Cooling water for a welding electrode goes down through a long hollow rod and has to come back up the same bore, 4 L/min at 3 bar. A separate channel inside the rod is wanted. Heights are from the underside of the electrode block. The block has an 8.1 mm bore from 18 to 34 mm, with a 7 mm cross passage at 22 mm that must stay open. The rod's head has a matching 8.1 mm bore from 1,836 to 1,858 mm, where the channel is to be sealed and held. Between them the narrowest bore is 14 mm. The block turns by hand round the channel's lower end. Forty machines a year need one each.

A plain tube parts the two streams: water goes down round it and comes back inside. It is brass C260, 8 x 1 mm, sawn to 1,828 mm. Brass takes soft solder well and stands up to water.

It runs from 27 to 1,855 mm. The top 19 mm are soldered into the head. The foot sits 7 mm deep in the block's bore, ends 1.5 mm above the cross passage, and is left free with 0.1 mm of play, so the block can turn on it. A little water leaks past there from one stream to the other, which does no harm.

Inside, 4 L/min through 28.3 mm² flows at 2.4 m/s and loses about 0.25 bar over the length. Outside, the narrowest ring, between 8 and 14 mm, has 104 mm², so the tube's bore is the tighter way.

The part in build123d (millimetres):

```python
"""Return tube. The water goes down round it and comes back inside it. It hangs in the rod's head, and the electrode block turns on its foot.
The foot lies on z = 0 here, 27 mm above the underside of the electrode block; the heights in the constants are from the floor, but RETURN_Z is from that underside."""

from build123d import *

UP = (0, 0, 1)
LOCK_Z = 2302
LOCK_L = 115
ROD_BUFFER_T = 5
LIFT_DOWN = 145
SWIVEL_Z = (1195, 1323)
ROD_Z = (SWIVEL_Z[1], LOCK_Z + LOCK_L + ROD_BUFFER_T + LIFT_DOWN)
ROD_HEAD_H = 60
V_BLOCK_Z = (756, 836)
RETURN_Z = 22
RETURN_TUBE_D, RETURN_TUBE_WALL, RETURN_TUBE_Z = 8, 1, (V_BLOCK_Z[0] + RETURN_Z + 5, ROD_Z[1] + ROD_HEAD_H - 16)


def at(origin, z=UP, x=None):
    return Location(Plane(origin, x_dir=x, z_dir=z))


def peg(points, d, length, along=UP, mode=Mode.ADD):
    """Cylinders that start at the points."""
    with Locations(*[at(p, along) for p in points]):
        Cylinder(d / 2, length, align=(Align.CENTER, Align.CENTER, Align.MIN), mode=mode)


def drill(points, d, depth, along=UP):
    peg(points, d, depth, along, Mode.SUBTRACT)


outer = RETURN_TUBE_D
bore = RETURN_TUBE_D - 2 * RETURN_TUBE_WALL
length = RETURN_TUBE_Z[1] - RETURN_TUBE_Z[0]
edge = 0

with BuildPart() as piece:
    Cylinder(outer / 2, length, align=(Align.CENTER, Align.CENTER, Align.MIN))
    drill([(0, 0, 0)], bore, length)
    if edge:
        chamfer(piece.edges().filter_by(GeomType.CIRCLE), edge)

result = piece.part
```
